- A rover leg hangs on this pivot at the end of a swinging suspension beam.
- Beam's eye: 15 mm wide, with a bronze bush of 10 mm bore. It must turn freely, through up to ±48°.
- Leg: a flat aluminium ear with an M6 thread 9 mm deep. Its face lies 10 mm from the eye's middle.
- Far side of the eye: an M6 screw with a washer 18 mm across clamps the pin to the ear.
- Worst load: the wheel pushes 79 N along the pin's axis, 181 mm below it, while it carries 34 N, 75 mm outboard of the eye. That tilts the pin with 17 N m.
- Sandy, dry, not greased again.
- Twelve a year.

The screw has to clamp the leg hard without clamping the eye. The pin is therefore a hollow sleeve with a journal 15.2 mm long against the eye's 15 mm, and the eye keeps 0.2 mm of float.

The journal is 9.98 mm outside with a 6.1 mm bore. The tilting moment bends it with 17,000 / 84 = 202 MPa. About 8 kN of screw force adds 8,000 / 49 = 163 MPa. Their sum, 365 MPa, would yield 6061 aluminium, so the pin is turned from quenched and tempered 42CrMo4 and blackened.

A flange 18 mm across and 2.4 mm thick fills the space to the ear. It spreads the clamping force on the soft aluminium and gives the joint a wide base against tilting.

CAD program (build123d, mm):

```python
"""Carrier pin. Hollow; a screw through it clamps its flange on the carrier's ear, and the beam's eye turns on it."""

from build123d import *

EYE_W = 15
EYE_PIN = 10
EYE_FLOAT, PIN_FLANGE, PIN_SCREW = 0.2, 18, 6
EAR_Y = 10


def turned(*outline, plane=Plane.XY, mode=Mode.ADD):
    """Revolves an outline of (radius, height) about the plane's normal."""
    with BuildSketch(Plane(plane.origin, plane.x_dir, -plane.y_dir)) as half:
        Polygon(*outline, align=None)
    revolve(half.sketch, Axis(plane.origin, plane.z_dir), mode=mode)


r, end, bore = EYE_PIN / 2 - 0.01, (EYE_W + EYE_FLOAT) / 2, PIN_SCREW / 2 + 0.05
with BuildPart() as piece:
    turned((bore, -end), (r - 0.3, -end), (r, 0.3 - end), (r, end), (PIN_FLANGE / 2, end), (PIN_FLANGE / 2, EAR_Y - 0.3), (PIN_FLANGE / 2 - 0.3, EAR_Y), (bore, EAR_Y))

result = piece.part
```
